A user shuts the door of a laboratory vacuum oven with one hand by tightening this knob on an M10 x 1.5 swing bolt, and slackens it two turns to swing the bolt aside. It presses on a loose steel washer, 25 mm across with a 10.5 mm bore, and with the door clamped the bolt's end stands 12.9 mm beyond the washer's face. A strong hand applies 4 N m, which puts about 2 kN on the thread; the knob is used daily, wiped with alcohol, and needed 400 times a year.

Cast iron takes an M10 thread directly, without an insert, and sand casting suits 400 a year. Only the hub's face is machined and the thread tapped.

Four prongs, 52 mm across, give the grip: 4 N m needs 4 / 0.052 = 77 N at each of two opposite tips. They are 8 mm wide and 12 mm thick, with 16 mm radii between them and rounded outer edges for the hand. The mould parts at mid-thickness of the prongs, and 2° of draft each way lets the pattern out of the sand.

The hub holds the prongs 17 mm off the washer, so fingers can reach behind them. Its face is about 18 mm across and stays inside the washer's edge. The thread is 20 mm deep; with 12.9 mm engaged, 7 mm is left for further tightening as gasket and clamp give. The hole is blind, so the bolt's end stays covered.

The model, in FreeCAD:

```python
"""Star knob."""

import math

import FreeCAD as App
import Part
from FreeCAD import Vector

DRAFT = 2
SWING_D = 10
SWING_PITCH = 1.5
STAR_D = 52
STAR_H = 29
PRONG_W = 8
PRONG_T = 12
HUB_D = 20
STAR_THREAD = 20


def tapped_hole(d, pitch, depth):
    """A blind thread below z = 0, drilled three pitches deeper."""
    core, floor = round(d - pitch, 1) / 2, depth + 3 * pitch
    points = [(0, 0), (0, -floor - 0.6 * core), (core, -floor), (core, -depth), (d / 2, -depth), (d / 2, 0), (0, 0)]
    profile = Part.Face(Part.makePolygon([Vector(x, 0, z) for x, z in points]))
    return profile.revolve(Vector(0, 0, 0), Vector(0, 0, 1), 360)


def prongs(z, inset):
    """The outline of the four prongs at height z, drawn in by inset."""
    w = PRONG_W / 2 - inset
    end = (STAR_D - PRONG_W) / 2
    corner = PRONG_W / 2 + 16
    mid = corner - (16 + inset) * math.sqrt(0.5)
    edges = []
    for i in range(4):
        turn = App.Rotation(Vector(0, 0, 1), 90 * i)
        a, b, c, d, e, f, g = [
            turn.multVec(Vector(x, y, z))
            for x, y in [(corner, -w), (end, -w), (end + w, 0), (end, w), (corner, w), (mid, mid), (w, corner)]
        ]
        edges += [
            Part.LineSegment(a, b).toShape(),
            Part.Arc(b, c, d).toShape(),
            Part.LineSegment(d, e).toShape(),
            Part.Arc(e, f, g).toShape(),
        ]
    return Part.Wire(edges)


def star_casting(stock):
    """The sand casting, with stock on the hub's face."""
    parting = STAR_H - PRONG_T / 2
    slope = math.tan(math.radians(DRAFT))
    inset = PRONG_T / 2 * slope
    star = Part.makeLoft([prongs(STAR_H - PRONG_T, inset), prongs(parting, 0), prongs(STAR_H, inset)], True, True)
    star = star.makeFillet(2, [e for e in star.Edges if e.CenterOfMass.z > STAR_H - 0.01])

    height = parting + stock
    hub = Part.makeCone(HUB_D / 2 - height * slope, HUB_D / 2, height, Vector(0, 0, -stock))
    star = star.fuse(hub).removeSplitter()
    root = Vector(0, 0, STAR_H - PRONG_T)
    return star.makeFillet(2, [e for e in star.Edges if (e.CenterOfMass - root).Length < 0.01])


thread = tapped_hole(SWING_D, SWING_PITCH, STAR_THREAD).rotated(Vector(0, 0, 0), Vector(1, 0, 0), 180)
knob = star_casting(0).cut(thread)

result = knob
Part.show(result)
```
